Fixed part of a ten-port gas valve: helium, 28 bar, 2,000 a year. Datum: port plane, z = 0, +z to the drive.
- Ten radial 10-32 ports, 36° apart, for 1/16 inch tube: 40° ferrule, 1.8 mm nose, tube stop 2.03 mm beyond it. Finest drill: 0.8 mm.
- Conical seal, 10° half angle, Ø9 at z = 0, reaching ±1.8, pushed towards +z.
- Preload screw M12 × 0.75 from the front; its Ø11 skirt reaches z = −2.5 and may advance 0.3 mm.
- Driver bush Ø6 × 7 from z = 4; driver head Ø6 from z = 11.3.
- The driver's cross pin, Ø2.02 × 12 at z = 13.3, must stop at 0° and 36° against 1.6 N·m. The driver must stay in a loose valve.
- A cup of 9.2 bore turns round the end from z = 12.15.
- Mounting sleeve: M10 × 0.75, against a face at z = 6.6, tightened with 6 N·m.

The ports set the diameter. At Ø27 the tube stops would break into the seat; Ø29.2 also leaves 1.5 mm of wall between ports. I turn the body from stainless 316, cut ports and stops in one holding on an indexing fixture, and grind the seat.

Each port ends in a flat tube stop 9.3 mm deep, then a 0.8 mm hole into the cone. The seat runs on to z = 3.2, so a worn seal can move deeper. The nose bore ends at z = −2.2, where the skirt bottoms after its 0.3 mm.

A Ø8.7 collar fits inside the turning cup. The pin enters it by a 2.7 mm slot at mid-stroke and turns into half-round beds of Ø2.07, whose lips keep the driver in. A stall presses each bed with 210 N, about 400 MPa at the contact.

The neck, Ø8.9 round a 6 mm bore, is the weakest section: 6 N·m pulls it with about 3,000 N, or 88 MPa.

The model, in FreeCAD:

```python
"""Valve body."""

import math
import FreeCAD as App
import Part
from FreeCAD import Vector

IN = 25.4
NO10 = 0.190 * IN
LEAD, BREAK = 0.3, 0.2  # lead-in chamfer, edge break
TIGHT = 0.02
VALVE_D, VALVE_FRONT, VALVE_REAR = 29.2, -5.6, 6.6
NOSE_D, NOSE_END = 17.5, -11.6
PORTS, PORT_MOUTH = 10, 5.2
STROKE = 360 / PORTS
PORT_THREAD, PORT_DRILL, PORT_FLOOR = 4.7, 4.1, 5.9
FERRULE_ANGLE, FERRULE_NOSE, PILOT = 40, 1.8, 0.08 * IN  # the tube ends on a flat floor, 0.080 inch beyond the ferrule's nose
TUBE_D, TUBE_FLOOR = 1.65, 9.3
PORT_BORE = 0.8
SEAT_D, SEAT_ANGLE, SEAT_FRONT, SEAT_REAR = 9, 10, -2.2, 3.2
NOSE_THREAD, NOSE_THREAD_L, NOSE_BORE = 12, 8, 11.3  # tapped 3.5 pitches deeper than the screw can go
BOSS_THREAD, BOSS_END, RELIEF_D, RELIEF = 10, 11.9, 8.9, 1.3
COLLAR_D, COLLAR_BORE, COLLAR_END = 8.7, 6.5, 15.5
STOP_D, ENTRY = 2.07, 2.7  # the stops are half-round beds for the cross pin, which enters by a slot at mid-stroke
SLEEVE_D, SLEEVE_L, SLEEVE_Z, THROAT_D = 6, 7, 4, 5.3  # the driver's bush
SLEEVE_END = SLEEVE_Z + SLEEVE_L
CROSS_HOLE_D, CROSS_PIN_L, CROSS_PIN_Z = 2, 12, 13.3
CROSS_PIN_D = CROSS_HOLE_D + TIGHT  # the finest reamer is 2, so the pin is the oversize one
O, Y, Z = Vector(0, 0, 0), Vector(0, 1, 0), Vector(0, 0, 1)


def seat_d(z):
    """Diameter of the valve's cone."""
    return SEAT_D - 2 * z * math.tan(math.radians(SEAT_ANGLE))


def profile(*corners):
    """The half section of a round piece as (radius, z), from its corners (diameter, z) or (diameter, z, chamfer)."""
    spots, points = [(c[0] / 2, c[1]) for c in corners], []
    for k, (corner, here) in enumerate(zip(corners, spots)):
        if len(corner) == 2:
            points.append(here)
        else:
            for there in (spots[k - 1], spots[(k + 1) % len(spots)]):
                points.append(tuple(a + (b - a) * corner[2] / math.dist(here, there) for a, b in zip(here, there)))
    return points


VALVE_SECTION = profile(
    (NOSE_D, NOSE_END, LEAD), (NOSE_D, VALVE_FRONT), (VALVE_D, VALVE_FRONT, BREAK), (VALVE_D, VALVE_REAR, BREAK),
    (RELIEF_D, VALVE_REAR), (RELIEF_D, VALVE_REAR + RELIEF), (BOSS_THREAD, VALVE_REAR + RELIEF),
    (BOSS_THREAD, BOSS_END - (BOSS_THREAD - COLLAR_D) / 2), (COLLAR_D, BOSS_END), (COLLAR_D, COLLAR_END, LEAD),
    (COLLAR_BORE, COLLAR_END, LEAD), (COLLAR_BORE, SLEEVE_END), (SLEEVE_D, SLEEVE_END - LEAD), (SLEEVE_D, SLEEVE_Z), (THROAT_D, SLEEVE_Z), (THROAT_D, SEAT_REAR),
    (seat_d(SEAT_REAR), SEAT_REAR), (seat_d(SEAT_FRONT), SEAT_FRONT), (NOSE_BORE, SEAT_FRONT), (NOSE_BORE, NOSE_END, 0.6))
PORT_END = (VALVE_D - SEAT_D) / 2 + BREAK
FERRULE_TAPER = 2 * math.tan(math.radians(FERRULE_ANGLE / 2))
FERRULE_MOUTH = FERRULE_NOSE + FERRULE_TAPER * (TUBE_FLOOR - PILOT - PORT_FLOOR)
FERRULE_END = PORT_FLOOR + (FERRULE_MOUTH - TUBE_D) / FERRULE_TAPER
PORT_SECTION = profile(
    (PORT_MOUTH + 2, -1), (NO10, (PORT_MOUTH - NO10) / 2), (NO10, PORT_THREAD), (PORT_DRILL, PORT_THREAD), (PORT_DRILL, PORT_FLOOR),
    (FERRULE_MOUTH, PORT_FLOOR), (TUBE_D, FERRULE_END), (TUBE_D, TUBE_FLOOR), (PORT_BORE, TUBE_FLOOR), (PORT_BORE, PORT_END), (0, PORT_END), (0, -1))
STOPS = [(angle + half_turn, side * (STOP_D - CROSS_PIN_D) / 2) for angle, side in ((0, 1), (STROKE, -1)) for half_turn in (0, 180)]  # direction, and offset to its left


def half(points):
    corners = [Vector(r, 0, z) for r, z in points]
    return Part.Face(Part.makePolygon(corners + corners[:1]))


port = half(PORT_SECTION).revolve(O, Z, 360)
port = port.rotated(O, Y, -90).translated(Vector(VALVE_D / 2, 0, 0))

body = half(VALVE_SECTION).rotated(O, Z, STROKE / 2).revolve(O, Z, 360)
# thread for the preload screw
body = body.cut(Part.makeCylinder(NOSE_THREAD / 2, NOSE_THREAD_L, Vector(0, 0, NOSE_END)))
body = body.cut([port.rotated(O, Z, k * STROKE) for k in range(PORTS)])
# The cross pin goes in by the slot and turns into its beds, whose lips keep the driver in a loose valve
slot = Part.makeBox(CROSS_PIN_L, ENTRY, COLLAR_END, Vector(-CROSS_PIN_L / 2, -ENTRY / 2, CROSS_PIN_Z - STOP_D / 2))
body = body.cut(slot.rotated(O, Z, STROKE / 2))
for angle, offset in STOPS:
    bed = Part.makeCylinder(STOP_D / 2, COLLAR_D, Vector(0, offset, CROSS_PIN_Z), Vector(1, 0, 0))
    body = body.cut(bed.rotated(O, Z, angle))

result = body.removeSplitter()
Part.show(result)
```
